Two motor leads, 7 and 5 mm thick, come down behind the top of an upright linear axis and must never touch the cable chain that rises beside them. Measure from the axis's top end, centre line and back face. The chain runs 87.5 to 136.5 mm to the left, its rear side 37 mm behind the back face, and its bend passes the top at full lift. The leads sit in a bought clip, held by one M4 screw; its eye is 17 mm wide, centred 15 mm beyond the screw, and stands 12.4 mm off its base. An 8 mm T-slot runs down the back, 42 mm left. Other parts begin 91 mm below the top. The load is only the leads' pull; 20 a year.

A small angle puts the clip where the leads need it. One leg lies on the axis's back and takes two M4 screws in the T-slot, 20 mm apart, so that it cannot turn. The other leg points backward, with its outer face 64 mm left of centre.

The clip's hole is 46 mm behind the back face. The eye then begins at 46 + 15 − 8.5 = 52.5 mm, which is 15.5 mm behind the chain. Sideways, the clip ends at 76.4 mm and leaves 11 mm to the chain. The leg is 72 mm deep and so backs the whole eye.

With so little load, 2 mm sheet is ample. The piece is 40 mm wide and sits 10 to 50 mm below the top, clear of what follows. It is laser-cut 5052 with a single bend, tumbled to take off sharp edges near the leads, and anodised black.

The model, in build123d:

```python
"""Lead stay. x runs down from the axis's top end, y from its centre line to the right as seen from the front, z forward from its back face."""

from collections import namedtuple
from build123d import *

PITCH = {3: 0.5, 4: 0.7, 5: 0.8, 6: 1, 10: 1.5, 12: 1.5}
CORE = {3: 2.5, 4: 3.3, 5: 4.2, 6: 5, 10: 8.5}
CLEARANCE = {3: 3.4, 4: 4.5, 5: 5.5, 6: 6.6, 10: 11}
COUNTERBORE = {3: 6, 4: 8, 5: 10, 6: 11}
COUNTERSINK = 2.3
RUN_OUT = 3  # pitches drilled beyond a blind thread
REAM_RUN_OUT = 1
REAM_STOCK = 0.1
MY = (0, -1, 0)
MZ = (0, 0, -1)
Holes = namedtuple("Holes", "kind size face points depth sink", defaults=[0])


def grid(xs, ys, zs):
    xs, ys, zs = (v if isinstance(v, list) else [v] for v in (xs, ys, zs))
    return [(x, y, z) for x in xs for y in ys for z in zs]


RAIL_Y = 42
SHEET_T = 2
Fold = namedtuple("Fold", "plane line width thickness holes")
STAY_FROM, STAY_L, STAY_Y, STAY_REACH, STAY_BOLT_X, STAY_CLIP_Z = 10, 40, -64, 72, [20, 40], -46
STAY_SCREWS = Holes("clear", 4, MZ, grid(STAY_BOLT_X, -RAIL_Y, -SHEET_T), SHEET_T)
STAY_CLIP_HOLE = Holes("clear", 4, MY, grid(STAY_BOLT_X[0], STAY_Y, STAY_CLIP_Z), SHEET_T)
LEAD_STAY = Fold(Plane.YZ.offset(STAY_FROM), [(12 - RAIL_Y, -SHEET_T / 2), (STAY_Y + SHEET_T / 2, -SHEET_T / 2), (STAY_Y + SHEET_T / 2, -STAY_REACH)],
                 STAY_L, SHEET_T, [STAY_SCREWS, STAY_CLIP_HOLE])


def mouths(holes):
    return [Plane(point, z_dir=holes.face).location for point in holes.points]


def cut_holes(*patterns):
    for holes in patterns:
        size, depth = holes.size, holes.depth
        with Locations(*mouths(holes)):
            if holes.kind == "counterbore":
                CounterBoreHole(CLEARANCE[size] / 2, COUNTERBORE[size] / 2, holes.sink, depth)
            elif holes.kind == "countersink":
                CounterSinkHole(CLEARANCE[size] / 2, COUNTERSINK * size / 2, depth, 90)
            else:
                Hole((CLEARANCE[size] if holes.kind == "clear" else size) / 2, depth)
            if holes.kind == "tap":
                Hole(CORE[size] / 2, depth + RUN_OUT * PITCH[size])
            if holes.kind == "ream":
                Hole(round(size - REAM_STOCK, 1) / 2, depth + REAM_RUN_OUT)


fold = LEAD_STAY

with BuildPart() as part:
    with BuildSketch(fold.plane):
        with BuildLine():
            FilletPolyline(*fold.line, radius=1.5 * fold.thickness)
        trace(line_width=fold.thickness)
    extrude(amount=fold.width, dir=fold.plane.z_dir)
    cut_holes(*fold.holes)

result = part.part
```
